An instrument box on a cart's deck needs a lid that closes its top and both sides, and comes off for service without disturbing the plugs on its end panels. The chassis under it is 196.6 mm wide, 118 mm long over the panels and 83.5 mm high, and stands on the deck, which is the datum. The top corners of its panels are rounded to 2 mm. It has two M3 threads in each side, 11 mm up and 35 mm either side of the middle. The cover meets only hands, the odd tool laid on top and indoor air, and it is the part of the box that the customer sees most. Ten are made in a year.

A U with two bends does the whole job, since the chassis already closes the ends. It is laser cut from 1.5 mm 5052 aluminium, bent and painted.

The outside width is 200 mm, so 197 mm remain inside: 0.2 mm of play on each side of the chassis, enough for paint and bending error. The top rests on the panels' upper edges, 83.5 mm up, so anything laid on it bears on them and not on the screws. The panels' rounded corners clear the 1.5 mm radius inside the bends.

The sides stop 1 mm above the deck. If they reached it, an uneven board could hold the cover off the panels. At 122 mm long, it overhangs each panel by 2 mm, which hides the joint and shades the gap.

Two 3.4 mm holes in each side meet the M3 threads. Four screws free the cover, and it lifts straight off past the plugs.

CAD program (build123d, mm):

```python
"""Box cover."""

from build123d import *

CLEAR = {3: 3.4, 4: 4.5, 5: 5.5, 6: 6.6}
SHEET_T = 1.5
SHEET_R = 1.5
BOX_W = 200
BOX_L = 118
BOX_H = 85
COVER_EAVE = 2
COVER_SCREWS = 70
COVER_SCREW_Z = 11


def pair(pitch, centre):
    """Two places in a row along x."""
    return [(centre[0] + i * pitch / 2, centre[1]) for i in (-1, 1)]


def folded(points, t, r=SHEET_R):
    """Section of a folded sheet whose middle runs through the points."""
    with BuildSketch() as section:
        with BuildLine():
            FilletPolyline(*points, radius=r + t / 2)
        trace(line_width=t)
    return section.sketch


def cover_line():
    x, top = (BOX_W - SHEET_T) / 2, BOX_H - SHEET_T / 2
    return [(-x, 1), (-x, top), (x, top), (x, 1)]


with BuildPart() as cover:
    extrude(Plane.XZ * folded(cover_line(), SHEET_T), amount=BOX_L / 2 + COVER_EAVE, both=True)
    with Locations(Plane.YZ), Locations(*pair(COVER_SCREWS, (0, COVER_SCREW_Z))):
        Hole(CLEAR[3] / 2)

result = cover.part
```
